The metal sources of an ultra-high vacuum evaporator stand in a pot that is bolted under the chamber. This part is the pot's round side wall.

Heights count from the floor's upper face; angles run anticlockwise seen from above, from the operator's right.

- Below: it stands on a round floor plate, 416 mm across.
- Above: it enters the source flange's socket, 416.4 mm in bore, and ends at 140 mm.
- Three port tubes of 63.5 mm enter radially at 58 mm height, at 45°, 225° and 348°.
- Five port tubes of 38.1 mm enter radially at 78 mm height, at 130°, 190°, 260°, 284° and 312°.
- Load: full vacuum inside, the atmosphere outside.
- Bake: 150 °C for 24 hours. Every joint must be helium tight.
- Five systems a year, one shell in each.

A wall 416 mm across under outside pressure could fail by yielding or by buckling. With 4.76 mm of 304L the hoop stress is 0.101 × 416 / (2 × 4.76) = 4.4 MPa. Even an endless tube of this section would buckle only at 2.2 × 193,000 × (4.76 / 416)³ = 0.64 MPa, six times the atmosphere. The short shell, held by floor and flange, is safer still.

At five a year, sheet is the cheap way to this size: it is laser-cut flat, rolled and seam welded to a length of 140 mm. 304L takes the welds and the bake.

The eight port openings are cut small in the flat. They are bored to 63.7 and 38.3 mm only when floor and flange are welded on, since rolling and welding would pull finished holes out of place. The tubes then slide in with 0.2 mm of play, close enough for a clean weld. At least 46 mm of wall stays between neighbouring bores. The shell is electropolished with the pot.

The part in FreeCAD (millimetres):

```python
"""Pot shell."""

import FreeCAD as App
import Part
from FreeCAD import Vector
from math import cos, radians, sin

SOCKET = {"CF40": 38.3, "CF63": 63.7}
LAND = {"DN416": 15}
CHAMBER_D = 416
WALL = 4.76
CHAMBER_ID = CHAMBER_D - 2 * WALL
FLOOR_Z = 530
SEAM_Z = 685
POT_TOP_Z = SEAM_Z - LAND["DN416"]
POT_PORT_R, POT_PORT_Z, WATER_PORT_R, WATER_Z = 265, 608, 250, 588
GUN_AZIMUTHS = (-135, 45)
CURRENT_AZIMUTHS, SWEEP_AZIMUTHS = (-170, 130), (-76, -48)  # feedthroughs of the guns' filaments, and of their sweep coils


def polar(r, angle):
    return r * cos(radians(angle)), r * sin(radians(angle))


# size, azimuth, r and z of the sealing face
POT_PORTS = {
    **{f"water {k + 1}": ("CF63", azimuth, WATER_PORT_R, WATER_Z) for k, azimuth in enumerate(GUN_AZIMUTHS)},
    **{f"current {k + 1}": ("CF40", azimuth, POT_PORT_R, POT_PORT_Z) for k, azimuth in enumerate(CURRENT_AZIMUTHS)},
    "spare current": ("CF40", -100, 278, POT_PORT_Z),
    **{f"sweep {k + 1}": ("CF40", azimuth, POT_PORT_R, POT_PORT_Z) for k, azimuth in enumerate(SWEEP_AZIMUTHS)},
    "spare": ("CF63", -12, WATER_PORT_R, WATER_Z),
}


def port_holes(ports, own):
    """Bores for the ports' tubes, in a piece that stands at own."""
    return [
        Part.makeCylinder(SOCKET[size] / 2, r, Vector(0, 0, z) - own, Vector(*polar(1, azimuth), 0))
        for size, azimuth, r, z in ports
    ]


def sleeve(od, hole, length):
    return Part.makeCylinder(od / 2, length).cut(Part.makeCylinder(hole / 2, length))


shell = sleeve(CHAMBER_D, CHAMBER_ID, POT_TOP_Z - FLOOR_Z)
for hole in port_holes(POT_PORTS.values(), Vector(0, 0, FLOOR_Z)):
    shell = shell.cut(hole)

result = shell
Part.show(result)
```
